We need the upright chamber of a vacuum furnace's main valve, 12 a year, in which a poppet disc 515 mm across lifts 560 off its seat to connect the furnace with the diffusion pump below. Taking the furnace port's horizontal axis as height 0, the chamber stands on a seat flange at -318 and carries a lid ring of 524 bore at +346; a roughing pipe, 168 outside and 154 inside, leaves at height 0 and 0°, the port's neck, 508 outside and 492 inside, at height 0 and 90°, and a water tube is soldered to the outside between 179° and 301°. It holds high vacuum against the atmosphere, sees up to 1.2 bar gauge of nitrogen during a quench, and passes the pump's weight to the neck (valve and pump together are estimated at 800 kg).

A plain cylinder suits a round disc that travels straight up. I roll it from plate and weld one seam, which needs no tooling for 12 a year. It is 540 outside, 524 inside and 664 high. The bore runs flush into the lid ring and leaves the disc 4.5 mm all round.

The wall is 8 mm of P355. Even as an endless tube it would buckle only at 2E/(1−ν²) × (8/532)³, about 16 bar, against 1 bar of atmosphere. Quench gas adds 0.12 × 262/8 = 4 MPa. The margin is wanted because the 492 opening removes about 135° of the wall at mid-height, and the rest still carries the pump.

The two openings, 492 and 154, match the bores of their pipes, so no ledge narrows the way. They are cut after the pipes are welded on, while the cylinder is still whole and holds its shape. The seam lies at -25°, between the roughing opening and the water tube.

The model, in CadQuery:

```python
"""Valve body."""

import cadquery as cq

PORT_Z = 1897
PORT_D = 508
DUCT_D = 324
DUCT_T = 5
ASA = {
    2: (152, 120.7, 4, 18, 14, 60.3, 4, 70),
    4: (229, 190.5, 8, 18, 20, 114.3, 6, 150),
    5: (254, 215.9, 8, 18, 22, 140, 6, 150),
    6: (279, 241.3, 8, 22, 22, 168, 7, 185),
    8: (343, 298.5, 8, 22, 24, 219, 8, 240),
    12: (483, 431.8, 12, 22, 24, DUCT_D, DUCT_T, 360),
    20: (698.5, 635, 20, 26, 32, PORT_D, 8, 560),
}
VALVE_D = 540
VALVE_Z = 1547
LID_Z = 2275

SEAT_Z = VALVE_Z + ASA[20][4]
LID_RING_T = 32

piece = (
    cq.Workplane("XY", origin=(0, 0, SEAT_Z - PORT_Z))
    .circle(VALVE_D / 2)
    .circle(VALVE_D / 2 - 8)
    .extrude(LID_Z - LID_RING_T - SEAT_Z)
    .rotate((0, 0, 0), (0, 0, 1), -25)
)
piece = piece.cut(cq.Workplane("XZ").circle((PORT_D - 16) / 2).extrude(-VALVE_D))
piece = piece.cut(cq.Workplane("YZ").circle(ASA[6][5] / 2 - ASA[6][6]).extrude(VALVE_D))

result = piece
```
